Please design the bracket that closes the rear of a servo motor, carries the rear bearing and forms the base for the encoder. Datum: the frame's rear face, z rearward, y up.

The frame's bore is 53 mm. The bearing is 26 × 8 mm and starts at z 2.5; its outer ring must slide, pushed forward with 44 N by a wave washer 1.4 mm high. It brings 136 N across. Four M3 tie screws, 79.2 mm long under a head of 6.2 × 3.2 mm, stand at (16, 26.5) and its quarter turns. Their threads begin at z -63 and are 8 mm deep. A 2 mm dowel sits at (16, -26.5).

Encoder parts bear at z 15.5: a cup of 46.2 mm, M2.5 screws at (±16, 0), 2 mm dowels at (±19.8, 0), and a cover of 51.4 mm bore with a 1.5 mm O-ring and M3 screws at (-16, 26.5) and its quarter turns. A 12 mm hub turns in the middle, and bearing grease must not pass it. Keep within 60 mm square. 40,000 a year, IP65.

Two spigots, a bearing seat and thirteen small holes on one body suit a die casting in A380, with 0.6 mm of stock on the turned faces. The frame's spigot is 52.98 mm and the cover's 51.2 mm, each with its O-ring groove.

The bearing seat is 26.01 mm, so the ring slides, and ends at z 11.9: the bearing's end at 10.5 plus the washer's 1.4. Behind it a web with a 12.3 mm hole leaves 0.15 mm round the hub, as a gap seal.

The tie screws decide the notches. With heads on the rear face only 0.7 mm of thread would engage; sunk 5 mm, they get 5.7 mm, and the heads stay below the face.

Four pockets cored from the front lighten the casting down to a 2.5 mm floor. The ribs between them are 5.4 mm wide and lie on the centre lines. The level two hold the carrier's screws and dowels, which need more depth than the floor has.

The part in CadQuery (millimetres):

```python
"""Rear bracket."""

import math
import cadquery as cq

SIDE = 60
WING = 19.5  # half the width of a flat; the corner flutes take the rest
FLUTE_R = 4
EDGE_R = 0.8
FRONT_L = 16.5
FRAME_L = 63
REAR_L = 15.5
REAR_Z = FRONT_L + FRAME_L
LEAD = 0.5  # lead-in chamfer
BREAK = 0.3
SPIGOT_L, SPIGOT_PLAY = 3.2, 0.02
GLAND = (1, 0.8, 1.4, 0.8)  # O-ring on a spigot, squeezed by a fifth: its cord, and the groove's place, width and depth
COVER_GLAND, COVER_PLAY, COVER_SPIGOT_L = (1.5, 1, 1.9, 1.2), 0.2, 3.6  # a thicker cord and more play under the moulded cover
DRAFT, CORE_DRAFT = 1, 2.2
STOCK = 0.6  # on the machined faces of the castings
TAP_DRILL = {2: 1.6, 2.5: 2.05, 3: 2.5}
TAP_ROOM = 2  # a blind hole is drilled so much deeper than its thread
SCREW_X, SCREW_Y = 16, 26.5
SCREW_D, SCREW_HOLE = 3, 3.4
NOTCH_L, NOTCH_R = 5, 3.5  # the tie screws' heads lie in notches of the rear bracket
COVER_THREAD = 7.5
DOWEL_D = 2
DOWEL_DEPTH = 4
DOWEL_AT = (SCREW_X, -SCREW_Y)
REAR_BEARING = (10, 15.1, 26, 8)  # 6000, sealed on both sides
REAR_BEARING_Z = 82
REAR_WEB_D = 12.3
WAVE_H = 1.4
REAR_BORE_D, REAR_RECESS_D, REAR_POCKET, REAR_FLOOR_Z = 53, 49.4, (15.8, 24.3), 13
REAR_HUB_Z = 2
RIB_W, POCKET_R, POCKET_FLOOR_R = 5.4, 1.9, 0.9
COVER_BORE, CARRIER_SEAT_D = 51.4, 46.4
CARRIER_SCREW_R = 16
CARRIER_SCREW_D = 2.5
CARRIER_THREAD = 5.5
CARRIER_SCREW_ANGLES = (90, 270)
POST_R = 19.8
GUIDE_DEPTH = 5
QUARTERS = (0, 90, 180, 270)


def turn(x, y, angle):
    a = math.radians(angle)
    return x * math.cos(a) - y * math.sin(a), x * math.sin(a) + y * math.cos(a)


def clock(radius, angle):
    """A point at that angle from the top."""
    return turn(0, radius, angle)


TIE_POINTS = [turn(SCREW_X, SCREW_Y, a) for a in QUARTERS]
COVER_POINTS = [turn(-SCREW_X, SCREW_Y, a) for a in QUARTERS]
CARRIER_POINTS = [clock(CARRIER_SCREW_R, a) for a in CARRIER_SCREW_ANGLES]
GUIDE_POINTS = [clock(POST_R, a) for a in CARRIER_SCREW_ANGLES]


def turned(corners):
    """Solid of revolution about z, from the (diameter, z) corners of its half section."""
    points = [(d / 2, z) for d, z in corners]
    return cq.Workplane("XZ").polyline(points).close().revolve(360, (0, 0, 0), (0, 1, 0))


def fluted():
    """The motor's outline: a square with a flute at each corner."""
    flute = SIDE - 2 * WING
    inner = cq.selectors.BoxSelector((-WING - 1, -WING - 1, -1), (WING + 1, WING + 1, 1))
    return (
        cq.Sketch()
        .rect(SIDE, SIDE)
        .rarray(SIDE, SIDE, 2, 2)
        .rect(flute, flute, mode="s")
        .reset()
        .vertices(inner)
        .fillet(FLUTE_R)
        .reset()
        .vertices(">X or <X or >Y or <Y")
        .fillet(EDGE_R)
        .reset()
    )


def tapped(d, thread):
    """Blind tapped hole from z = 0 down, with its countersink and the drill's point."""
    core, depth = TAP_DRILL[d], thread + TAP_ROOM
    return turned([(0, 0), (d + BREAK, 0), (d, -BREAK / 2), (d, -thread), (core, -thread), (core, -depth), (0, -depth - 0.3 * core)])


def drilled(d, depth):
    return turned([(0, 0), (d + BREAK, 0), (d, -BREAK / 2), (d, -depth), (0, -depth - 0.3 * d)])


def spigot(d, root, way, gland=GLAND, play=SPIGOT_PLAY, length=SPIGOT_L):
    """Corners of a spigot from its root to its end, with the O-ring groove."""
    _, start, width, depth = gland
    outer, inner = d - play, d - 2 * depth
    steps = [(outer, 0), (outer, start), (inner, start), (inner, start + width), (outer, start + width), (outer, length - BREAK), (outer - 2 * BREAK, length)]
    return [(diameter, root + way * z) for diameter, z in steps]


def pockets(radii, depth):
    """Four cored pockets between a hub and the outer wall, drawn from z = 0 up."""
    plan = (
        cq.Sketch()
        .circle(radii[1])
        .circle(radii[0], mode="s")
        .rect(SIDE, RIB_W, mode="s")
        .rect(RIB_W, SIDE, mode="s")
        .vertices()
        .fillet(POCKET_R)
        .reset()
    )
    cores = cq.Workplane("XY").placeSketch(plan).extrude(depth, taper=CORE_DRAFT)
    return cores.faces(">Z").edges().fillet(POCKET_FLOOR_R)


CLEAR = 2 * SIDE  # a width beyond all corners
REAR_END = REAR_L + COVER_SPIGOT_L
SPRING_SEAT = REAR_BEARING_Z - REAR_Z + REAR_BEARING[3] + WAVE_H
REAR_SEAT_D = REAR_BEARING[2] + 0.01  # H7: the outer ring slides
REAR_SPIGOT = spigot(REAR_BORE_D, 0, -1)
COVER_SPIGOT = spigot(COVER_BORE, REAR_L, 1, COVER_GLAND, COVER_PLAY, COVER_SPIGOT_L)
REAR_BORE_PROFILE = [(REAR_RECESS_D, -SPIGOT_L), (REAR_RECESS_D, REAR_HUB_Z), (REAR_SEAT_D + 2 * LEAD, REAR_HUB_Z), (REAR_SEAT_D, REAR_HUB_Z + LEAD), (REAR_SEAT_D, SPRING_SEAT), (REAR_WEB_D, SPRING_SEAT)]
CARRIER_SEAT_PROFILE = [(REAR_WEB_D, REAR_L), (CARRIER_SEAT_D, REAR_L), (CARRIER_SEAT_D, REAR_END - BREAK), (CARRIER_SEAT_D + 2 * BREAK, REAR_END)]
TIE_SEAT = REAR_L - NOTCH_L

# The drafted outline starts at the raw face of the casting, which is then machined to z = 0
bracket = (
    cq.Workplane("XY", origin=(0, 0, -STOCK))
    .placeSketch(fluted())
    .extrude(REAR_L + STOCK, taper=DRAFT)
    .cut(cq.Workplane("XY").box(CLEAR, CLEAR, 2 * STOCK).translate((0, 0, -STOCK)))
)

# Notches for the tie screws' heads
notch = (
    cq.Workplane("XY", origin=(SCREW_X - NOTCH_R + WING / 2, SCREW_Y - NOTCH_R + WING / 2, TIE_SEAT))
    .placeSketch(cq.Sketch().rect(WING, WING).vertices().fillet(NOTCH_R).reset())
    .extrude(NOTCH_L + 2 * STOCK, taper=-2 * DRAFT)
)
for angle in QUARTERS:
    bracket = bracket.cut(notch.rotate((0, 0, 0), (0, 0, 1), angle))

# Spigots, bores and cored pockets
bracket = (
    bracket
    .union(turned([(0, -SPIGOT_L), *REAR_SPIGOT[::-1], *COVER_SPIGOT, (0, REAR_END)]))
    .cut(turned([(0, -SPIGOT_L), *REAR_BORE_PROFILE, *CARRIER_SEAT_PROFILE, (0, REAR_END)]))
    .cut(pockets(REAR_POCKET, REAR_FLOOR_Z - REAR_HUB_Z + 2 * STOCK).translate((0, 0, REAR_HUB_Z - 2 * STOCK)))
)

# Screw and dowel holes
bracket = bracket.cut(cq.Workplane("XY").pushPoints(TIE_POINTS).circle(SCREW_HOLE / 2).extrude(REAR_L))
for x, y in COVER_POINTS:
    bracket = bracket.cut(tapped(SCREW_D, COVER_THREAD).translate((x, y, REAR_L)))
for x, y in CARRIER_POINTS:
    bracket = bracket.cut(tapped(CARRIER_SCREW_D, CARRIER_THREAD).translate((x, y, REAR_L)))
for x, y in GUIDE_POINTS:
    bracket = bracket.cut(drilled(DOWEL_D, GUIDE_DEPTH + LEAD).translate((x, y, REAR_L)))
bracket = bracket.cut(drilled(DOWEL_D, DOWEL_DEPTH).rotate((0, 0, 0), (1, 0, 0), 180).translate((*DOWEL_AT, 0)))

result = bracket
```
